Guides litter from a floor scrubber's roller brush into a tray above it. One per machine, 400 a year.

Measured from the roller's axis (y, to the rear) and the floor (z):

- Roller: 76 mm across, axis at z 38, 1,000 rpm. It throws litter up behind itself.
- Tray: y −44 to 15, z 85 to 143, open on top. Its rear wall leans forward by 24° and it slides out sideways.
- The shelf under the tray ends in a lip that leans likewise, from (18, 84) to (12, 98).
- End cheeks: inner faces 244 mm apart; the chute is carried by them.
- A motor 57 mm across lies along x, with its axis at (49, 143).
- Nothing may stand above z 176: the chassis is there when the deck is lifted.
- Wet grit and detergent; no litter may fly out over the tray's front.

The roller's rim runs at π × 0.076 × 1,000/60 = 4 m/s, enough to throw litter 0.8 m up, so the chute only has to steer it.

One strip of 2 mm 304, 244 mm wide, does this with four folds. Its toe starts about 8 mm above the floor and passes the bristles by about 2 mm. A wall rises behind the roller at y 42, then leans forward by 24° from z 80. That lean runs parallel to the tray's rear wall and passes the motor with 2.5 mm to spare. It leaves an 18 mm throat at the lip, which sets the largest piece that gets through.

A flat roof at z 173 turns the litter down into the tray and stays 3 mm under the limit. The last fold drops a skirt to z 135, 8 mm below the tray's rim, so nothing flies out in front while the tray still slides sideways.

Laser cutting and folding need no tool of their own. The ends are welded to the cheeks, which stiffens the sheet.

CAD program (build123d, mm):

```python
"""Chute. z = 0 is the floor, but y = 0 lies 105 mm behind the roller's axis: add 105 to a y here to get the brief's."""

import math
from build123d import *

PLATE = 4
DECK_Y = (-192, -152)
ROLLER_LONG = 230
END_PLAY = 2
ROLLER_HALF = (ROLLER_LONG + END_PLAY) / 2
CHEEK_X = ROLLER_HALF + 12
CHEEK_Z = (14, 173)
IDLER_X = CHEEK_X - PLATE
HOOD_THICK = 2
CHUTE_TOE, CHUTE_Y, CHUTE_Z, CHUTE_SKIRT, LEAN = (-75, 9), -63, (28, 80), 135, 24


def strip(points, thick):
    """The section of a folded strip along that middle line, bent at a radius of one thickness."""
    with BuildSketch() as section:
        with BuildLine():
            FilletPolyline(*points, radius=1.5 * thick)
        trace(line_width=thick)
    return section.sketch


HOOD_X = (PLATE - IDLER_X, CHEEK_X - PLATE)
HOOD_FRONT = DECK_Y[1] + HOOD_THICK / 2


def leaning(y, z, top):
    """The point at that height on a line that leans forward from y, z as the chute does."""
    return y - (top - z) * math.tan(math.radians(LEAN)), top


def between_cheeks(line):
    """A folded sheet from cheek to cheek, along that middle line in y and z."""
    section = strip(line, HOOD_THICK)
    with BuildPart() as part:
        with BuildSketch(Plane.YZ.offset(HOOD_X[0])):
            add(section)
        extrude(amount=HOOD_X[1] - HOOD_X[0], dir=(1, 0, 0))
    return part.part


CHUTE_TOP = CHEEK_Z[1] - HOOD_THICK / 2

low, knee = CHUTE_Z

result = between_cheeks([CHUTE_TOE, (CHUTE_Y, low), (CHUTE_Y, knee), leaning(CHUTE_Y, knee, CHUTE_TOP), (HOOD_FRONT, CHUTE_TOP), (HOOD_FRONT, CHUTE_SKIRT)])
```
